Design the piece that holds a pair of 22 mm thrust bearings in their block on a ball screw slide. Measured from the block's outer face, the outer rings stand out between 0.9 and 1.4 mm, depending on the pair, and their solid rims are 1.4 mm wide, with seals sunk 0.3 mm inside them and inner rings 12.5 mm across; the piece must clamp the rims in every case and touch nothing that turns. A lock nut 15 mm across turns on the same axis, and its set screw needs free access from 4.1 mm outward. The block has M2.5 threads on a 19.4 mm square, each tightened to about 1 kN. Thrust against the piece peaks at 1.9 kN. Motor arms leave 30 mm of width. The slide works indoors, and 300 are built a year.

To clamp a pair that may stand only 0.9 mm proud, the piece must never reach the block first. A recess 0.7 deep and 22.1 across sits over the ring, so the plate stays 0.2 to 0.7 mm clear of the block.

It is a 26.6 mm square of 3 mm plate. Its outer face is then at most 3.7 mm out, short of the set screw. The bore is 15.6, which clears the lock nut by 0.3 all round. Countersunk heads keep the face flat.

Each screw pulls 1 kN about 2.7 mm outside the recess's edge. On a corner section of 15.5 x 2.3 mm that bends the plate to about 200 MPa, too near the yield of a common aluminium, so I use 42CrMo4. The outline is cut from plate, the recess and holes are milled together from the inner face, the plate is turned over for the countersinks, and zinc protects it. Four screws clamp with 4 kN against the 1.9 kN peak.

The model, in CadQuery:

```python
"""Bearing retainer. z runs outward from the side that faces the drive block."""

import cadquery as cq

FOUR_WAYS = [(1, 1), (1, -1), (-1, 1), (-1, -1)]
M2 = 2
M2_5 = 2.5
M3 = 3
M4 = 4
CLEARANCE = {M2: 2.2, M2_5: 2.9, M3: 3.4, M4: 4.5}
FIXED_OD = 22
RETAINER_W, RETAINER_T, RETAINER_BORE = 26.6, 3, 15.6
RETAINER_SQUARE = 19.4
RETAINER_SINK = 5.7
RETAINER_PILOT, RETAINER_RECESS = FIXED_OD + 0.1, 0.7  # sits on the outer ring, 0.2 to 0.7 off the block, so that the screws clamp even the narrowest pair (ISO 492)
RETAINER_R = (RETAINER_W - RETAINER_SQUARE) / 2
RETAINER_SCREWS = [(i * RETAINER_SQUARE / 2, j * RETAINER_SQUARE / 2) for i, j in FOUR_WAYS]

result = (
    cq.Workplane("XY")
    .rect(RETAINER_W, RETAINER_W)
    .extrude(RETAINER_T)
    .edges("|Z")
    .fillet(RETAINER_R)
    .faces("<Z")
    .workplane()
    .circle(RETAINER_PILOT / 2)
    .cutBlind(-RETAINER_RECESS)
    .faces(">Z")
    .workplane()
    .hole(RETAINER_BORE)
    .faces(">Z")
    .workplane()
    .pushPoints(RETAINER_SCREWS)
    .cskHole(CLEARANCE[M2_5], RETAINER_SINK, 90)
)
```
